A flat cable tray lies along the top of a gantry robot's end carriage. Two of these parts carry it, one at each pair of screws.
- The carriage's top is flat, 200 mm wide, with two M10 threads 110 mm apart across it at each support.
- The tray is 2 mm steel sheet, 200 mm wide and 1100 mm long. Its two pairs of screws are 630 mm apart, and it runs 435 mm past one of them. The same M10 screws pass through it, through this part and into the carriage.
- A sheet cover 3 mm thick lies on the carriage's top under that long end, from 220 to 310 mm past the screws, and the tray has to pass over it.
- Tray and cables weigh under 10 kg and shake with the bridge.
- The air is damp and dusty. We need twelve a year.

All this part has to do is hold the tray clear of the 3 mm cover and give the screws something solid to clamp. A strip of 30 x 8 flat bar clamps well, and leaves 5 mm between cover and tray if the tray stays straight. It doesn't: over the cover's far edge the long end sags about 3 mm under the tray's own 3.5 kg, and about 9 mm if tray and cables reach 10 kg, so the bars alone don't keep it off the cover. The tray's designer is therefore asked for a rubber strip 5 mm thick, 30 x 176, glued across the tray's underside before it is fitted, 265 mm past the screws, to bear on the middle of the cover. The bar's 8 mm suits it: 3 for the cover and 5 for the strip. With the strip, the tray sags less than 1 mm over that edge, even at 10 kg. Loose spacers on each screw would do the same as the bars, but they roll away during fitting, and the thin tray would rest on two small spots instead of a line.

The bar is 176 mm long, a little shorter than the carriage is wide, so it doesn't stick out. It has two 11 mm holes, 110 mm apart, for the M10 screws. The load is too small to matter in mild steel. It is sawn, drilled and zinc plated, because paint would be crushed under the screws.

CAD program (FreeCAD, mm):

```python
"""Tray bar."""

import FreeCAD as App
import Part
from FreeCAD import Vector

CARRIAGE_W = 200
SIDE_T = 12
CARRIAGE_IN = CARRIAGE_W - 2 * SIDE_T
TANK_BOLTS = (630, 110)
TRAY_BAR_W, TRAY_BAR_H = 30, 8


def lying(w, h, length):
    """Flat bar along X, about its middle, on z = 0."""
    return Part.makeBox(length, w, h, Vector(-length / 2, -w / 2, 0))


def make_tray_bar():
    bar = lying(TRAY_BAR_W, TRAY_BAR_H, CARRIAGE_IN)
    holes = [
        Part.makeCylinder(11 / 2, TRAY_BAR_H, Vector(x, 0, 0))
        for x in (-TANK_BOLTS[1] / 2, TANK_BOLTS[1] / 2)
    ]
    return bar.cut(holes)


result = make_tray_bar()
Part.show(result)
```
